- Outward stop for the sprung measuring shaft of a handheld yarn hardness tester. It also sets how far the sensor slider sits from the bearing.
- Heights count from the bearing's end face: a bronze rim 8 mm across with a 3 mm bore, chamfered 0.2 mm.
- Shaft: 2.95 mm up to height 3, rising to 3.03 mm at height 4 and staying so. The part goes on from the 2.95 mm end.
- The slider's end face must rest at height 9.
- It moves up to 3 mm away from the bearing, in a channel whose floor is 3.5 mm from the shaft's axis.
- Load: 0.48 N at rest, and a 15 mJ knock when the shaft flies back.
- Every gram moving with the shaft shifts the reading by 0.13 point between upright and level.
- Runs dry, in linty air. 3,000 a year.

Weight decides the material. As a 6 mm sleeve 9 mm long, the part is 0.5 g in aluminium against 1.5 g in steel, so I turn it from 6061.

The length is simply the distance from bearing to slider, so one piece does both jobs. The 6 mm diameter lands on the bronze rim and leaves 0.5 mm to the channel floor.

The bore is 3.00 mm throughout. It slides over the 2.95 mm journal and grips the 3.03 mm seat over the last 5 mm, where a 0.2 mm lead-in starts the press. That squeeze stretches the bore by about 1%, past the metal's yield, so the part is pressed on once and not reused. Both outer edges are chamfered 0.3 mm.

CAD program (CadQuery, mm):

```python
"""Shaft flange."""

import cadquery as cq

EDGE = 0.3  # chamfer on turned edges
LEAD_IN = 0.2  # at the mouths of close bores
SHAFT_D = 3
FLANGE_D = 6
FLANGE_H = 9

result = (
    cq.Workplane("XY")
    .circle(FLANGE_D / 2)
    .extrude(FLANGE_H)
    .edges("%CIRCLE")
    .chamfer(EDGE)
    .faces(">Z")
    .workplane()
    .hole(SHAFT_D)
    .faces(">Z")
    .edges(cq.selectors.RadiusNthSelector(0))
    .chamfer(LEAD_IN)
)
```
